This is the foot of a welded pedestal that carries a manipulator arm on an underwater vehicle's deck. The origin is the arm's vertical slew pin; x points forward, in mm.

- The 20 mm pin is held here and in a roof plate 209 mm higher, middle to middle.
- Arm and load press down with 2 kN and tip the pedestal with 3 kN m, slewed up to 60° either way. The slewing drive adds up to 6 kN sideways on the pin here.
- The deck ends at x = -69. It has M12 threads at x = -94, -200 and -310, y = ±116, and 10 mm dowels at (-147, 116) and (-255, -116).
- Upright plates are welded on top: one along y = 0 from x = -320 to -96; one across at x = -90, to y = ±92; one across at x = -326, from y = -70 to 100; and two at x = -62, from y = ±96 to ±200.
- Salt water. 40 a year.

Tipping loads the pin sideways: 3 kN m over 209 mm is 14 kN, and slewing adds up to 6. In 19.05 mm plate the 20 mm hole sees 20,000 / (20 × 19.05) = 52 MPa, and the plate is stiff enough to hold the pin 69 mm past the deck's edge. It is 6061-T6, since everything above is welded to it, and its profile is cut on the router.

The outline follows the uprights. The main part is 272 mm wide, which leaves 20 mm outside the bolt centres. Two wings reach y = ±208 under the outer uprights, with room for a weld on both faces. A rounded nose of 38 mm radius surrounds the pin.

Tipping straight ahead about the deck's edge puts about 5 kN on each rear bolt, which M12 takes easily through 13.5 mm holes.

Welding pulls plate out of true. So the holes are made afterwards: the pin hole is reamed in line with the roof's, and the dowel holes together with the deck.

The part in build123d (millimetres):

```python
"""Base sole."""

import math
from build123d import *

UP = (0, 0, 1)
DOWN = (0, 0, -1)
ON_BASE = (Align.CENTER, Align.CENTER, Align.MIN)
CLEAR = {3: 3.4, 4: 4.5, 6: 6.6, 8: 9, 10: 11, 12: 13.5, 16: 17.5}  # ISO 273 medium
PLATE = 12.7
PIVOT_D = 20
LEAD_IN = 0.5
CHEEK = 19.05
BASE_HALF, BASE_BOLTS = 136, [(x, y) for x in (-94, -200, -310) for y in (-116, 116)]  # a straight key reaches each from above
BASE_DOWEL, BASE_DOWELS = (10, 30), [(-147, 116), (-255, -116)]  # reamed through sole and deck together
BASE_END = -345


def hole(at, way, d, depth):
    with Locations(Plane(at, z_dir=way)):
        Cylinder(d / 2, depth, align=ON_BASE, mode=Mode.SUBTRACT)


def lead_in(at, way, d):
    with Locations(Plane(at, z_dir=way)):
        Cone(d / 2 + LEAD_IN, d / 2, LEAD_IN, align=ON_BASE, mode=Mode.SUBTRACT)


def pin_hole(at, way, d, depth):
    hole(at, way, d, depth)
    lead_in(at, way, d)


def outline(*corners):
    """A closed outline. A corner is (u, v), (u, v, radius) if rounded, or (u, v, radius, "hub") where it wraps a circle, anticlockwise."""
    def tangent(a, b):
        ra, rb = (c[2] if len(c) == 4 else 0 for c in (a, b))
        run = Vector(*b[:2]) - Vector(*a[:2])
        normal = run.normalized().rotate(Axis.Z, -math.degrees(math.acos((ra - rb) / run.length)))
        return Vector(*a[:2]) + normal * ra, Vector(*b[:2]) + normal * rb

    sides = [tangent(a, b) for a, b in zip(corners, corners[1:] + corners[:1])]
    with BuildSketch() as shape:
        with BuildLine():
            for k, (start, end) in enumerate(sides):
                if len(corners[k]) == 4:
                    TangentArc(sides[k - 1][1], start, tangent=sides[k - 1][1] - sides[k - 1][0])
                Line(start, end)
        make_face()
        for corner in corners:
            if len(corner) == 3:
                fillet(shape.vertices().sort_by_distance((*corner[:2], 0))[0], corner[2])
    return shape.sketch


def hub(centre, radius):
    return (*centre, radius, "hub")


def upward(sketch, z0, z1, mode=Mode.ADD):
    extrude(Plane.XY.offset(z0) * sketch, z1 - z0, dir=UP, mode=mode)


def plate(sketch, holes=(), thickness=PLATE, pins=()):
    with BuildPart() as part:
        upward(sketch, 0, thickness)
        for d in sorted({size for _, _, size in holes}):
            with Locations(*[(x, y) for x, y, size in holes if size == d]):
                Cylinder(d / 2, thickness, align=ON_BASE, mode=Mode.SUBTRACT)
        for x, y, d in pins:
            pin_hole((x, y, thickness), DOWN, d, thickness)
    return part.part


left = [(-42, 208, 10), (-90, 208, 10), (-125, BASE_HALF, 20), (BASE_END, BASE_HALF, 15)]
shape = outline(hub((0, 0), 38), (-30, 70, 20), *left, *[(x, -y, r) for x, y, r in left[::-1]], (-30, -70, 20))

result = plate(shape, [(x, y, CLEAR[12]) for x, y in BASE_BOLTS] + [(x, y, BASE_DOWEL[0]) for x, y in BASE_DOWELS], CHEEK, [(0, 0, PIVOT_D)])
```
